We need the fixed upright axle of a drill press's middle belt pulley. It stands on a swinging steel arm, and the pulley turns round it.

Heights are from the arm's top face.
- Arm: 12 mm thick, with a reamed 16 mm hole. A sheet steel tray lies 3 mm below it.
- Two ball bearings 15 x 35 x 11 sit in the pulley, the lower from 10 to 21 mm and the upper from 39 to 50 mm. Their inner rings stand still and must be held at 10 and at 50 mm.
- Inner ring faces end at 21.4 mm diameter. A retaining ring in the pulley, just below the lower bearing, has a 30 mm opening.
- Two belts pull in opposite directions with up to 900 N each, at worst one at 14 mm and the other at 68 mm.
- The pulley must come off for new bearings.
- One per machine, 1,500 a year.

The two pulls cancel as a force but not as a moment: 900 x (68 - 14) mm = 48.6 Nm bends the pin below the bearings. The weakest section is the 15 mm seat just above the collar, with 32 x 48,600 / (pi x 15³) = 147 MPa. As the pin does not turn, this stress is steady, and C45 carries it unhardened.

The foot is 0.04 mm over 16 mm and is pressed into the arm over its full 12 mm, ending flush below. A 20 mm collar rests on the arm and carries the lower inner ring at 10 mm. It stays inside the ring's 21.4 mm edge and well clear of the retaining ring.

Above it, one ground seat, 0.01 mm under size, lets both bearings slide on. A circlip groove at 50 mm holds them and lets the pulley come off again; 2.9 mm of pin beyond it backs the clip. The pin is turned from both ends.

CAD program (CadQuery, mm):

```python
"""Idler pin. z runs up from the foot's end, flush with the arm's underside: 12 mm more than the brief's heights."""

import cadquery as cq

EDGE = 0.5
SLIDING = 0.01

HEAD_H = 232
IDLER_BEARING = (15, 35, 11)
PIVOT_D = 16
PULLEY_Z = HEAD_H + 21
IDLER_LOW, IDLER_SPACER_L = 5, 18
IDLER_HIGH = IDLER_LOW + 2 * IDLER_BEARING[2] + IDLER_SPACER_L
ARM_Z = HEAD_H + 4
ARM_T = 12
PRESS = 0.04
IDLER_CLIP_Z, IDLER_SEAT = PULLEY_Z + IDLER_HIGH - ARM_Z, IDLER_BEARING[0] - SLIDING  # the inner rings stand still
IDLER_PIN_GROOVE = (14.3, IDLER_CLIP_Z, IDLER_CLIP_Z + 1.1)
COLLAR_D, COLLAR_END = 20, PULLEY_Z + IDLER_LOW - ARM_Z


def groove(d, z0, z1, to=200):
    """What a grooving tool takes away between the diameters d and to."""
    return cq.Workplane("XY", origin=(0, 0, z0)).circle(to / 2).circle(d / 2).extrude(z1 - z0)


press_fit = (
    cq.Workplane("XY")
    .circle((PIVOT_D + PRESS) / 2)
    .extrude(ARM_T)
    .faces("<Z").edges().chamfer(EDGE)
)
collar = (
    cq.Workplane("XY", origin=(0, 0, ARM_T))
    .circle(COLLAR_D / 2)
    .extrude(COLLAR_END - ARM_T)
    .faces("<Z or >Z").edges().chamfer(EDGE)
)
seat = (
    cq.Workplane("XY", origin=(0, 0, COLLAR_END))
    .circle(IDLER_SEAT / 2)
    .extrude(IDLER_CLIP_Z + 4 - COLLAR_END)
    .faces(">Z").edges().chamfer(EDGE)
)

pin = press_fit.union(collar).union(seat).cut(groove(*IDLER_PIN_GROOVE))

result = pin
```
